This piece receives a hatch's spring bolt. It sits in a foam bridge, 77 mm long and 16 mm deep, with its face toward the hatch.

Datum is the bolt's axis at the catch's face, 5.6 mm below the outer skin. The bolt's nose is 2.5 mm across, with a 0.5 mm cone on its end, and reaches 2.3 mm past the face. A spring holds it out with 3.1 N, rising to 5.6 N over 4 mm.

The hatch comes down from above with the bolt out, and must click shut when pressed, without anyone touching the knob. If somebody lifts the 2 kg aircraft by the hatch, the latch end sees 10 N upward. Outdoor use, 6,000 a year.

Pressing the hatch down has to push the bolt back, so the catch needs a ramp above its hole. The ramp is 6 mm wide and 4.2 mm high, and cuts 2.4 mm deep at the top edge. The nose reaches only 2.3 mm, so it starts clear and is eased back as it descends.

The hole is 3.2 mm at the face and 2.9 mm inside, which lets a slightly misplaced hatch still latch. The face is 1.8 mm thick, so the nose's full diameter passes right through it.

The wedge of plastic between hole and ramp takes the lift: 10 N over about 6.7 mm² in shear is 1.5 MPa.

The body is an ASA cup of 16 x 12 x 5 mm, injection moulded for sun and volume. It is open at the back, which keeps the walls near 1.8 mm and lets the core draw straight. The wall follows the ramp inside.

The model, in CadQuery:

```python
"""Latch catch. A cup on the bridge. Origin: on the bolt's axis at its face; the bolt comes from -y."""

import cadquery as cq

DRAFT = 0.6
BOLT_DOWN = 6
BOLT_NOSE_D = 2.5
CATCH, CATCH_RAMP = (16, 12, 5), (6, 4.2, 2.4)  # width, height, depth; the ramp pushes the bolt back as the hatch is pressed shut


def block(grow, start, end, radius, draft):
    """The catch's rounded outline, grown, drawn from start to end along y; draft widens it toward end."""
    wide, high, _ = CATCH
    outline = (
        cq.Sketch()
        .push([(BOLT_DOWN - high / 2, 0)])
        .rect(high + 2 * grow, wide + 2 * grow)
        .reset()
        .vertices()
        .fillet(radius)
    )
    return cq.Workplane("ZX", origin=(0, start, 0)).placeSketch(outline).extrude(end - start, taper=-draft)


def catch_ramp(wall=0.0):
    """The wedge that is cut from the catch's upper edge, or the same with a wall round it."""
    wide, high, deep = CATCH_RAMP
    return (
        cq.Workplane("YZ")
        .polyline([(0, BOLT_DOWN - high - wall * high / deep), (deep + wall, BOLT_DOWN), (0, BOLT_DOWN)])
        .close()
        .extrude(wide / 2 + wall, both=True)
    )


def catch_hollow():
    return block(-1.8, 1.8, CATCH[2], 0.8, 1).edges("<Y").fillet(0.5).cut(catch_ramp(1.6))


bolt_hole = cq.Solid.makeCone(
    (BOLT_NOSE_D + 0.7) / 2, (BOLT_NOSE_D + 0.4) / 2, 1.8, cq.Vector(0, 0, 0), cq.Vector(0, 1, 0)
)

result = (
    block(-0.05, 0, CATCH[2], 1, DRAFT)
    .cut(catch_hollow())
    .cut(catch_ramp())
    .cut(cq.Workplane(obj=bolt_hole))
)
```
